Sprung rollers press a washing robot's track belt onto the glass. Each roller hangs between two of these levers, which swing together on one shaft.

Positions from the pivot, x away from the nearest pulley, z up:
- Pivot: polymer bush, 12 mm outside, on a 10 mm shaft.
- Roller axle, end tapped M5: (42, -29.4).
- Spring pin, end tapped M5: (14, 41). The spring pulls one lever with up to 65 N.
- Stop: a fixed round rubber buffer, 28 mm across, at (67, 32). The lever must meet it after the roller has risen about 8 mm.
- At the stop one roller may carry all the weight on its side of the robot, 230 N, or 115 N per lever.

Levers are needed for left and right, front and rear. Water and grit reach everything. Yearly need: 1,600.

A flat lever can be turned over, so one shape serves all eight places. I cut it by laser from 4 mm 6061-T6; 1,600 a year is still a comfortable laser job, and the outline can change after trials on site.

Three arms, each 18 mm wide with round ends, run from a 24 mm boss to the roller axle, the spring pin and the stop. Their inner corners are rounded to 6 mm. The stop arm is a horn whose end is centred 59 mm from the pivot. Its 9 mm radius meets the 14 mm radius of the buffer after 10.6 degrees, when the roller has risen 8 mm.

With 115 N at a lever of 47 mm at the stop, an arm sees 5,400 N mm. Its section modulus is 4 × 18² / 6 = 216 mm³, which gives 25 MPa.

The bush's seat is cut small and reamed to 12 mm, because a press fit needs a truer hole than the laser leaves. The two M5 holes stay as cut, at 5.5 mm.

The part in CadQuery (millimetres):

```python
"""Rocker cheek. A bell crank: roller arm, spring ear, and a horn that meets the fixed rubber buffer. All point away from the pulley.
Drawn flat, with the pivot at the origin: height on the robot runs along y here, and the thickness along z."""

import math
import cadquery as cq

CLEAR = {3: 3.4, 4: 4.5, 5: 5.5, 6: 6.6, 8: 9}  # ISO 273 medium holes
T10 = 10
TEETH = 42
PULLEY_D = TEETH * T10 / math.pi - 1.85
ROLLER_D = 68
ROLLER_DZ = ROLLER_D / 2 + T10 / 4 - PULLEY_D / 2
CHEEK_T = 4
CRANK = (42, ROLLER_DZ)
EAR = (14, 41)
HORN = 59
CHEEK_W = 18
CHEEK_BOSS = 24
BUSH_D = 12

part = cq.Workplane("XY").circle(CHEEK_BOSS / 2).extrude(CHEEK_T)
for tip in (CRANK, EAR, (HORN, 0)):
    length = math.hypot(*tip)
    arm = (
        cq.Workplane("XY")
        .center(length / 2, 0)
        .slot2D(length + CHEEK_W, CHEEK_W)
        .extrude(CHEEK_T)
        .rotate((0, 0, 0), (0, 0, 1), math.degrees(math.atan2(tip[1], tip[0])))
    )
    part = part.union(arm)

part = (
    part.edges("|Z")
    .filter(lambda corner: math.hypot(corner.Center().x, corner.Center().y) < 2 * CHEEK_W)
    .fillet(6)
)

result = (
    part.faces(">Z")
    .workplane(origin=(0, 0, CHEEK_T))
    .pushPoints([(0, 0)])
    .hole(BUSH_D)
    .pushPoints([CRANK, EAR])
    .hole(CLEAR[5])
)
```
